The middle piece of a coupling between a motor shaft and its encoder spindle.

1. Each shaft ends in an 18 mm hub with two lugs in line across its face, 4 mm wide (within 0.01 either way) and 3 mm high, with 0.3 mm lead-ins. The two hubs' lugs stand at right angles.
2. The hub faces are 8.8 mm apart, give or take 0.65 mm. The piece must never be squeezed endwise, since the encoder's bearings are small.
3. The shafts may lie about 0.2 mm out of line.
4. The encoder reads 131,072 counts a turn, so no backlash is allowed. It only has to turn two small bearings.
5. Room round it: 22 mm across.
6. Up to about 100 °C, no lubrication, 3000 rpm.
7. 8,000 a year, pushed on by hand.

A gap of only 0.01 mm at a lug, 8 mm from the axis, would be lost motion of 26 counts. The slots therefore have to be tighter than the lugs, and the piece has to give.

It is a thin ring, 18 outside and 14.5 inside, with a slot across each face at right angles. The slots are 3.95 wide on lugs of 4, and the 1.75 wall springs open over them. They are cut 4.5 deep, deeper than the lugs, which leaves only 3.1 of ring behind each and makes it softer still. The ring slides along both pairs of lugs when the shafts are out of line.

Its length of 7.6 leaves 1.2 between the hubs, and 0.55 when they stand closest, so it is never squeezed.

PPS with 40% glass keeps its size and spring in the heat. A mould would not hold the slots to a hundredth, so the ring is turned from bar and its slots are milled.

The part in CadQuery (millimetres):

```python
"""Coupling cross."""

import cadquery as cq

COUPLING_D = 18
LUG_W = 4
CROSS_T = 7.6
CROSS_BORE = 14.5
CROSS_SLOT, CROSS_SLOT_DEPTH = LUG_W - 0.05, 4.5  # the thin ring springs open over the lugs, and grips them lightly with no backlash


def ring(bore, outside, thickness):
    return cq.Workplane("XY").circle(outside / 2).circle(bore / 2).extrude(thickness)


cross = (
    ring(CROSS_BORE, COUPLING_D, CROSS_T)
    .cut(cq.Workplane("XY").box(2 * COUPLING_D, CROSS_SLOT, 2 * CROSS_SLOT_DEPTH))
    .cut(
        cq.Workplane("XY", origin=(0, 0, CROSS_T))
        .box(CROSS_SLOT, 2 * COUPLING_D, 2 * CROSS_SLOT_DEPTH)
    )
)

result = cross
```
